- Covers a vehicle's lift from above and at both ends, and rises 50 mm with it, 3 more on overrun. It carries no payload; loads lie 10 above the datum on rails beside it.
- Datum: the middle between two cross beams, at the level of their tops; x across, y along, in mm.
- Beams: y ±283, 50 wide. Threads: M8 with 13 mm countersinks at x ±235, M4 at x ±89. Sunk M10 screws at x ±175 must stay in reach of a key.
- Rails begin at x ±291. Their tabs, 46 long, lie on the beams inward to x ±254.
- Fixed end walls, 486 wide: outer faces at y ±376, tops at -62 with the lift down. No gap may open above their middle 460.
- Moving arms run lengthwise at x ±260 to ±280, z -117 to -77.
- Sensor guards come up to +6 at x ±152 to ±180, y ±50.
- Four lengthwise stiffening tubes are welded below.
- 200 a year.

Top and end screens can be one sheet: 3 mm DC01, laser-cut, with a skirt folded down at each end, then powder coated with its tubes. The top is 574 x 766, which leaves 4 to each rail and 4 between skirt and end wall.

The skirts' depth comes from the stroke. Their edge is at -126. Fully raised by 53, it still overlaps the end walls by 11. Below -31 they narrow to 472, so they hang between the arms with 24 free on each side.

Openings follow the neighbours: 60 x 110 windows for the sensor guards, edge notches to x ±252 round the rails' tabs, and 20 mm holes for the key to the M10 screws. Between the tabs' notches each long edge runs on at x ±287, 4 from the rail. No neighbour needs an opening there, and a notch to x ±240, 180 long, would leave 51 x 180 open beside the rail: a hand could reach in under the rail, where a moving apron comes down to 5.5 above a fixed shelf of the side cover.

All eight deck screws sit flush. An M8 head is deeper than the sheet, so its hole is 14 with a cone to 18, and the head's tip goes on into the beam's countersink.

The model, in CadQuery:

```python
"""Deck. Its top lies on z = 0, 3 above the brief's datum. DECK_TOP, SKIRT_BOTTOM and WING_BOTTOM are heights above the floor, with the lift down."""

import cadquery as cq

POST_X = 175
DECK_W, DECK_L, DECK_TOP, DECK_T = 574, 766, 610, 3
SKIRT_W, SKIRT_BOTTOM, WING_BOTTOM = 472, 481, 576
WINDOW_X, WINDOW_W, WINDOW_L = 171, 60, 110
TAB_X = 252  # between the tabs' notches the edge stays whole, to keep hands out from under the rails
BEAM_Y = 283
BEAM_W = 50
DECK_SCREW_X = 235
DECK_SMALL_X = 89
DECK_SINKS = [(DECK_SCREW_X, 14, 18), (DECK_SMALL_X, 5, 9)]
SIDES = (-1, 1)


def four(x, y):
    return [(i * x, j * y) for j in SIDES for i in SIDES]


def two(x, y=0):
    return [(-x, y), (x, y)]


def windows(w, h, r, spots, plane="XY", depth=30):
    along = {"XY": "|Z", "XZ": "|Y"}[plane]
    return cq.Workplane(plane).pushPoints(spots).box(w, h, 2 * depth).edges(along).fillet(r)


def block(length, height, r):
    """A block across the deck's width, standing on the skirt's bottom, with its long top edges rounded."""
    return (
        cq.Workplane("XY", origin=(0, 0, -skirt))
        .box(DECK_W, length, height, centered=(True, True, False))
        .edges("|X and >Z")
        .fillet(r)
    )


POSTS = four(POST_X, BEAM_Y)

skirt = DECK_TOP - SKIRT_BOTTOM
deck = (
    block(DECK_L, skirt, 2 * DECK_T)
    .cut(block(DECK_L - 2 * DECK_T, skirt - DECK_T, DECK_T))
    .cut(windows(DECK_W - SKIRT_W, 2 * (WING_BOTTOM - SKIRT_BOTTOM), 3, two(DECK_W / 2, -skirt), "XZ", DECK_L))
    .cut(windows(WINDOW_W, WINDOW_L, 3, two(WINDOW_X)))
    .cut(windows(DECK_W - 2 * TAB_X, BEAM_W, 3, four(DECK_W / 2, BEAM_Y)))
)
deck = deck.copyWorkplane(cq.Workplane("XY")).pushPoints(POSTS).hole(20)
for x, d, head in DECK_SINKS:
    deck = deck.copyWorkplane(cq.Workplane("XY")).pushPoints(four(x, BEAM_Y)).cskHole(d, head, 90)

result = deck
```
